Two fluorescent tubes, one ultraviolet, stand at the front of a laboratory tester. A hinged cover must keep their direct light from the operator in front, yet let it reach two glass columns behind.

Datum: x forward from the lamp boxes' front faces, y to the operator's left from the middle, z up from the base deck.

- Tubes: 32 mm diameter, axes at x 22, y 0 (ultraviolet) and y 72.
- Columns: x -54, y ±155.
- Hinges: pins at x 0.5, y 118.5; leaves on a face at y 116, M3 screws at x 13.5, z 25, 49, 1226 and 1250.
- Two 10 N magnets with faces at x 1, y -102, z 39 and 1251; a switch plunger at y -102, z 1221.
- Earth stud on a rear face at y 106, z 1115.
- Separate plates close both ends.
- A ledge's underside is at z 1279.
- 200 a year; 85% humidity.

Light may leave this cover only backwards, so its section is a shallow channel with two 20 mm lips turned in at the rear. The tubes reach back to x 6 and the lips end at x 1. Any direct ray that gets out therefore travels away from the operator. The line from the ultraviolet tube to a column crosses the 192 mm opening 43 mm from the middle, so both columns are lit.

The lips also give the magnets, the switch plunger and the earth stud their flat faces. The magnets need steel.

DC01 sheet of 0.8 mm is laser cut, bent and powder coated. At 353 × 1269 × 0.8 mm³ it weighs about 2.8 kg, which two small hinges can carry.

The depth of 43 mm leaves 5 mm in front of the tubes. The height of 1269 mm leaves 8 mm over the deck and 2 mm under the ledge, so the cover swings free.

The model, in build123d:

```python
"""Lamp cover. x = 0 is the back of its lips, at the brief's x 1, and x runs backward here.

z = 0 is its lower edge, at the brief's z 8. COVER_Z and HINGE_Z are heights over the floor, which lies 65 below the deck.
"""

from build123d import *

THIN = 0.8
HALF_MID = 116
M3_CLEAR = 3.4
COVER_D, COVER_GAP, COVER_LIP, COVER_Z = 43, 1, 20, (73, 1342)
HINGE_Z = (102, 1303)
HINGE_REACH = 13
HINGE_PITCH = 24


def at_y(y):
    """Sketch plane with coordinates x, z; it faces -y."""
    return Plane.XZ.offset(-y)


def at_z(z):
    """Sketch plane with coordinates x, y; it faces +z."""
    return Plane.XY.offset(z)


def folded(plane, points, t, least_radius=0.8):
    """Section of bent sheet. The points follow one face; the metal lies to their left."""
    path = [Vector(*p) for p in points]
    ways = [(b - a).normalized() for a, b in zip(path, path[1:])]
    lefts = [Vector(-w.Y, w.X) for w in ways]
    mitres = [lefts[0], *((a + b) / (1 + a.dot(b)) for a, b in zip(lefts, lefts[1:])), lefts[-1]]
    other = [p + m * t for p, m in zip(path, mitres)]
    radius = max(t, least_radius)
    with BuildSketch(plane) as sketch:
        Polygon(*[(p.X, p.Y) for p in path + other[::-1]], align=None)
        for k in range(1, len(path) - 1):
            outer, inner = (path[k], other[k]) if ways[k - 1].cross(ways[k]).Z > 0 else (other[k], path[k])
            for corner, r in ((inner, radius), (outer, radius + t)):
                fillet(sketch.vertices().sort_by_distance(corner)[0], r)
    return sketch.sketch


def circles(plane, centres, d):
    with BuildSketch(plane) as sketch:
        with Locations(*centres):
            Circle(d / 2)
    return sketch.sketch


def pair(centre, pitch):
    """Two places, pitch apart along the second coordinate."""
    return [(centre[0], centre[1] + s * pitch / 2) for s in (-1, 1)]


CUT = Mode.SUBTRACT

y, lip, h = HALF_MID, HALF_MID - COVER_LIP, COVER_Z[1] - COVER_Z[0]
screws = [p for z in HINGE_Z for p in pair((COVER_GAP / 2 - HINGE_REACH, z - COVER_Z[0]), HINGE_PITCH)]
with BuildPart() as cover:
    extrude(folded(at_z(0), [(0, lip), (0, y), (-COVER_D, y), (-COVER_D, -y), (0, -y), (0, -lip)], THIN), h)
    extrude(circles(at_y(y), screws, M3_CLEAR), THIN, mode=CUT)

result = cover.part
```
